Mast stages of a stacker run on rollers inside channel rails. This part joins one roller to the moving rail; twelve per truck, 3,600 a year.

Datum: outer face of the moving rail.
- Rail web: at least 18 mm thick, with a 40 mm hole, reachable from behind.
- Roller: bearing with 55 mm bore, 26 mm wide, 143.6 mm outside. Its inner ring must not turn, and it must come off for service.
- The fixed rail's flanges are 144 mm apart, and their tips begin 4 mm from the datum; the roller must run between the flanges and not touch the moving rail.
- The fixed rail's web is 36 mm from the datum. A bronze plug, 39.9 mm diameter and 9.2 long, has to rub there with 0.5 mm of play, set by shims of about 0.5 mm.
- Radial load on the roller: up to 24 kN.

Everything sits within 36 mm, so one turned piece does three jobs: spigot, bearing seat and holder for the wear plug.

The spigot is 39.5 mm in diameter and 11 long. It leaves at least 7 mm of the web's hole free behind it for a plug weld, so no bead gets in the roller's way. S355 is chosen because it welds. A 68 mm collar, 2 mm thick, squares the stub on the rail and holds the roller off it. So 24 of the roller's 26 mm run on the flanges, and 2 mm stand out past their tips. The load acts 15 mm out, and the spigot, which has 0.25 mm of play all round, is held only by the weld 11 mm behind the datum. Without the collar's help, 24 kN x 26 mm on the spigot's section gives 103 MPa, under a third of the 325 MPa at which S355 bar thick enough for the collar yields. But the load comes back with every laden lift, and a weld can crack from that far below yield, so the weld's fatigue life is still to be worked out.

The seat is 55.016 mm for a light press, with a groove for a 2 mm circlip just past the bearing. The end is at 34.3 mm. A pocket there, 40 mm wide and 8.5 deep, takes the plug on its shim, so the plug stands out 1.2 mm and leaves the 0.5 mm of play.

CAD program (CadQuery, mm):

```python
"""Roller stub."""

import cadquery as cq

ROLLER_BORE = 55
ROLLER_W = 26
STUB_COLLAR = 2
STUB_LENGTH = 34.3
STUB_SPIGOT = 40
PRESS = 0.016
WELD_PLAY = 0.25
CLIP_GROOVE = 2.15

ROLLER_END, PAD_D, PAD_SEAT, PAD_SHIM = STUB_COLLAR + ROLLER_W, 40, 8, 0.5

spigot, r = STUB_SPIGOT / 2 - WELD_PLAY, (ROLLER_BORE + PRESS) / 2
stub = (
    cq.Workplane("XZ")
    .polyline([
        (0, -11), (spigot - 1, -11), (spigot, -10), (spigot, 0), (34, 0), (34, STUB_COLLAR),
        (r, STUB_COLLAR), (r, STUB_LENGTH - 0.6), (r - 0.6, STUB_LENGTH), (0, STUB_LENGTH),
    ])
    .close()
    .revolve(360, (0, 0, 0), (0, 1, 0))
)

# DIN 471 groove
groove = cq.Workplane("XY", origin=(0, 0, ROLLER_END)).circle(r + 1).circle(26).extrude(CLIP_GROOVE)
stub = stub.cut(groove)

pad = cq.Workplane("XY", origin=(0, 0, STUB_LENGTH)).circle(PAD_D / 2).extrude(-(PAD_SEAT + PAD_SHIM))
result = stub.cut(pad)
```
